A pneumatic cylinder in a gripper needs a cover that seals it and guides its rod. Heights are from the cylinder's top face.

- Seat in the cylinder: 26.8 mm bore, 6.8 mm deep. The cover must end flush with the top face, where a 1 mm plate with a 13.4 mm hole lies on it, backed by the head.
- Rod: 7.97 mm, in a bought bush 10 mm outside, with 4.5 mm below a 15 mm collar. The collar must hold the plate captive without clamping it.
- Seals to house: O-ring 25 × 1 mm outside; rod U-cup 8 × 12 × 2.8 mm.
- A stop ring, 21 × 14.3 × 2 mm, hangs underneath with its lower face at −6.5 mm. The piston strikes it with 425 N. The piston's crown has a recess 16.5 mm across and 2.8 mm deep.
- Side load on the bush when a closing jaw jams at parallel: 740 N. Pressure: 8 bar.
- 3,000 a year.

Everything here is round and must be concentric, so the carrier is turned from 6061-T6 bar and anodised. Pilot, bush seat and both seal grooves are cut in one chucking.

The disc is 26.76 mm across and 4.5 mm high, a close pilot in its seat. Its groove root of 25.2 mm leaves the O-ring 0.8 mm, a 20 % squeeze. A 13 mm hub rises 1.1 mm through the plate, so the bush's collar stops 0.1 mm above the plate and holds it loosely.

The rod seal would add height above the disc, so it goes in a nose below. The nose is 4.2 mm long and reaches 2.2 mm past the stop ring into the piston's recess, with 0.6 mm to spare. A 14.5 mm neck behind a 15.5 mm bead holds the stop ring.

The bush seat is 10 H7 (10.000 to 10.015 mm), measured after anodising. A standard rolled bush of this size measures 10.025 to 10.055 mm outside before it is pressed in, so it holds by at least 0.01 mm of interference. Its wall is up to 1.005 mm, so its bore stays at 10.000 − 2 × 1.005 = 7.99 mm or more and leaves the rod at least 0.02 mm of play. A seat of 9.98 mm could close the bore to 7.97 mm and leave the rod none. A 1 mm web separates the seat from the rod seal.

CAD program (FreeCAD, mm):

```python
"""Seal carrier. z = 0 is the disc's underside, 4.5 mm below the cylinder's top face; the nose points down."""

import FreeCAD as App
import Part
from FreeCAD import Vector

LEAD_IN = 0.3
GLAND_D = 26.8
CARRIER_D, CARRIER_H = 26.76, 4.5  # the two anodic coats take up most of the pilot's play
CARRIER_ROOT, CARRIER_GROOVE, CARRIER_LAND = 25.2, 1.4, 0.9
HUB_D, HUB_H = 13, 1.1  # through the flange, which the bush's collar keeps on it
NOSE_H, NOSE_BORE, ROD_PASS = 4.2, 9.5, 8.3
ROD_GLAND_D, ROD_GLAND_H, ROD_GLAND_WEB = 12, 3.2, 1
BUSH_SEAT_D, BUSH_SEAT_H, BUSH_SINK = 10, 4.7, 0.8  # the seat's diameter is H7, measured after anodising
BUMPER_D = 21
BUMPER_T = 2
NECK_D = 14.5
BEAD_D = 15.5
ROD_D = 7.97
CARRIER_TOP = CARRIER_H + HUB_H
ROD_GLAND_TOP = CARRIER_TOP - BUSH_SEAT_H - ROD_GLAND_WEB


def turned(profile):
    """The solid that a closed list of (radius, z) sweeps about Z."""
    points = [Vector(radius, 0, z) for radius, z in profile]
    face = Part.Face(Part.makePolygon(points + points[:1]))
    return face.revolve(Vector(0, 0, 0), Vector(0, 0, 1), 360)


def groove(root, z, width, rim):
    """The ring that a grooving tool takes out, between two diameters."""
    return turned([(root / 2, z), (rim / 2, z), (rim / 2, z + width), (root / 2, z + width)])


r, bead, hub, seat, c = CARRIER_D / 2, BEAD_D / 2, HUB_D / 2, BUSH_SEAT_D / 2, LEAD_IN
# nose, disc and hub, round the rod's passage and the bush's seat
carrier = turned([(NOSE_BORE / 2, -NOSE_H), (bead - c, -NOSE_H), (bead, c - NOSE_H), (bead, 0), (r - c, 0), (r, c),
                  (r, CARRIER_H - c), (r - c, CARRIER_H), (hub, CARRIER_H), (hub, CARRIER_TOP - c), (hub - c, CARRIER_TOP),
                  (seat + BUSH_SINK, CARRIER_TOP), (seat, CARRIER_TOP - BUSH_SINK), (seat, CARRIER_TOP - BUSH_SEAT_H),
                  (ROD_PASS / 2, CARRIER_TOP - BUSH_SEAT_H), (ROD_PASS / 2, ROD_GLAND_TOP), (NOSE_BORE / 2, ROD_GLAND_TOP)])
# grooves for the outer seal, the rod seal and the bumper
carrier = carrier.cut(groove(CARRIER_ROOT, CARRIER_LAND, CARRIER_GROOVE, GLAND_D))
carrier = carrier.cut(groove(ROD_GLAND_D, ROD_GLAND_TOP - ROD_GLAND_H, ROD_GLAND_H, ROD_D))
carrier = carrier.cut(groove(NECK_D, -BUMPER_T, BUMPER_T, BUMPER_D))

result = carrier.removeSplitter()
Part.show(result)
```
